A service robot that holds loads out in front needs ballast at its tail: four equal plates in a stack, at least 5.5 kg together and no more than 55 mm high. That is 400 plates a year.

Datum: the body's upright axis, x across, y to the rear, heights from the floor. The stack stands on a chassis plate whose top is at 120, with M8 threads 12 deep at (±58, 238).

Keep clear of:
- the rear wheel, 152 across and 50 wide, its axle at y 238, height 76;
- two M8 cap screw heads on the chassis at (76, 202) and (76, 274);
- the battery trays, which fill everything in front of the line y = 118 + 0.577x;
- a steel post, 25 across, that stands on the chassis at (0, 135);
- the outer cover, inside which is an arc of 117 mm radius round (0, 188), running on into flanks 30 degrees off the y axis.

Weight is wanted far back and low, so each plate is a horseshoe that fills the tail round the wheel. Mild steel is cheap and dense, and 12 mm plate is laser cut in one pass and painted black. Each weighs 1.53 kg, so four give 6.1 kg in 48 mm.

The slot is 56 mm wide, 3 mm clear of the wheel on each side. It starts at y 170; at chassis height the wheel begins at 176. The rear arc has 106 mm radius, which leaves 11 mm to the cover and also passes the screw at (76, 274). The other screw head gets a 16 mm hole. The front edges rise at 30 degrees to both sides; the one at +x runs parallel to the battery trays, over 6 mm from them. Between them the edge is straight at y 152, 4.5 mm behind the post.

The plate is symmetrical, with a second 16 mm hole at x −76, so it can go on either way up. Two M8 × 60 screws hold the stack through 9 mm holes, and use the chassis plate's full 12 mm of thread.

The model, in CadQuery:

```python
"""Counterweight. A horseshoe round the rear wheel, of the same 12 mm plate as the chassis; it balances the loads held out in front. Its front edges pass the battery trays.
x and y are the brief's; z = 0 is the plate's underside, which for the lowest plate lies at height 120."""

from math import cos, radians, sin
import cadquery as cq

CLEAR = {1.6: 1.8, 2: 2.2, 2.5: 2.9, 3: 3.4, 4: 4.5, 5: 5.5, 6: 6.6, 8: 9, 10: 11}
HEAD = {1.6: 3, 2: 3.8, 2.5: 4.5, 3: 5.5, 4: 7, 5: 8.5, 6: 10, 8: 13, 10: 16}  # ISO 4762
FAR = 900  # a cut that runs out of the piece

SEAT = 8 + 21.5 + 6.5 + 3  # where the link's ring bears: the reducer's three lengths and the flange
OMNI_W = 50
OMNI_Y = 238
SIDES = (30, 150, 270)  # directions from +x
CHASSIS_T = 12
OMNI_SLOT, WHEEL_ROOM = OMNI_W / 2 + 3, 74  # half the width of the rear wheel's slot; how far the chassis' slots reach past an axle (this plate's reaches 6 less)
WEIGHT_REACH = (294, 200)
WEIGHT_FRONT = (45, 152)
WEIGHT_SCREWS = [(-58, OMNI_Y), (58, OMNI_Y)]
WHEEL_BRACKET = (20, 46)
BRACKET_SCREW = 36

(half, front), (lobe, side) = WEIGHT_FRONT, WEIGHT_REACH
x, y = OMNI_W / 2 + 2 + SEAT + WHEEL_BRACKET[0] / 2, OMNI_Y - BRACKET_SCREW
c, s = cos(radians(SIDES[0])), sin(radians(SIDES[0]))

# the flank runs square to the lobe's straight side and ends on it
run = side - half * c - front * s
flank = (half + run * c, front + run * s)

# the lobe's round end, and where it meets the straight side
lobe_r = 2 * side - lobe
shoulder = (lobe_r * c, lobe - lobe_r + lobe_r * s)

slot = (
    cq.Workplane("XY", origin=(0, OMNI_Y - WHEEL_ROOM + 6, 0))
    .box(2 * OMNI_SLOT, FAR, CHASSIS_T, centered=(True, False, False))
    .edges("|Z")
    .edges("<Y")
    .fillet(8)
)

weight = (
    cq.Workplane("XY")
    .moveTo(-half, front)
    .lineTo(half, front)
    .lineTo(*flank)
    .lineTo(*shoulder)
    .threePointArc((0, lobe), (-shoulder[0], shoulder[1]))
    .lineTo(-flank[0], flank[1])
    .close()
    .extrude(CHASSIS_T)
    .cut(slot)
)
weight = weight.cut(
    cq.Workplane("XY").pushPoints(WEIGHT_SCREWS).circle(CLEAR[8] / 2).extrude(CHASSIS_T)
).cut(
    cq.Workplane("XY").pushPoints([(-x, y), (x, y)]).circle((HEAD[8] + 3) / 2).extrude(CHASSIS_T)
)

result = weight
```
